Each wheel of a rail cart is live at 36 V AC and must be insulated from its steel axle, yet be driven by it. Design the sleeve between them: the wheel's bore is 125 and its hub 101 long; the axle's seat is 90.02. Standard keys 25 × 14 × 90 pass the torque; the axle's key stands 5 above its seat, and the wheel has a keyway 5.4 deep. The sleeve bears 59 kN radially, and 918 N m if one wheel grips alone. Dust is normal, and 240 are needed a year.

One key through both parts would bridge the insulation, so there are two, half a turn apart: the axle's key drives the sleeve, and the sleeve drives the wheel's key.

I turn it from phenolic laminate tube, 101 long with a wall of 17.6. The radial load is only 59 kN / (90 × 101) = 6.5 MPa. It is 125.08 outside and 89.97 inside, a press fit on both.

The inner keyway runs right through, so the sleeve slides over the axle's key. It reaches a radius of 55, because its corners are rounded by 5 and the key needs straight flanks up to 50. That leaves 7.5 of laminate behind it. The outer keyway is 9 deep with closed ends, which hold its key lengthwise.

The axle's key presses hardest: 918 N m at 47.5 radius on 5 × 65 is 59 MPa, to be proved by test.

The model, in CadQuery:

```python
"""Insulating sleeve.  Its two keyways lie half a turn apart, so that no metal joins wheel and axle."""

import cadquery as cq

WHEEL_W = 114
HUB_BORE = 125
HUB_INSET = 6.5
HUB_L = WHEEL_W - 2 * HUB_INSET
WHEEL_SEAT = 90
AXLE_KEY = (25, 14)
AXLE_KEY_DEPTH = 9
KEY_L = 90
INSULATOR_FIT = 0.08
SHRINK = 0.03  # taken off the bore of a sleeve
SLEEVE_KEY_R, SLEEVE_KEY_REACH = 5, 55  # a milled keyway, deep enough for its round corners


def key_shape(width, height, length):
    return cq.Workplane("YZ").slot2D(length, width, 90).extrude(height)


def bush(d, bore, length, edge=0.5):
    return (
        cq.Workplane("XY")
        .circle(d / 2)
        .circle(bore / 2)
        .extrude(length)
        .edges("%CIRCLE")
        .chamfer(edge)
    )


keyway = (
    cq.Workplane("XY")
    .box(SLEEVE_KEY_REACH, AXLE_KEY[0], HUB_L, centered=(False, True, False))
    .edges("|Z")
    .fillet(SLEEVE_KEY_R)
)
key = (
    key_shape(*AXLE_KEY, KEY_L)
    .translate((HUB_BORE / 2 - AXLE_KEY_DEPTH, 0, HUB_L / 2))
    .rotate((0, 0, 0), (0, 0, 1), 180)
)
sleeve = bush(HUB_BORE + INSULATOR_FIT, WHEEL_SEAT - SHRINK, HUB_L, 1).cut(keyway).cut(key)

result = sleeve
```
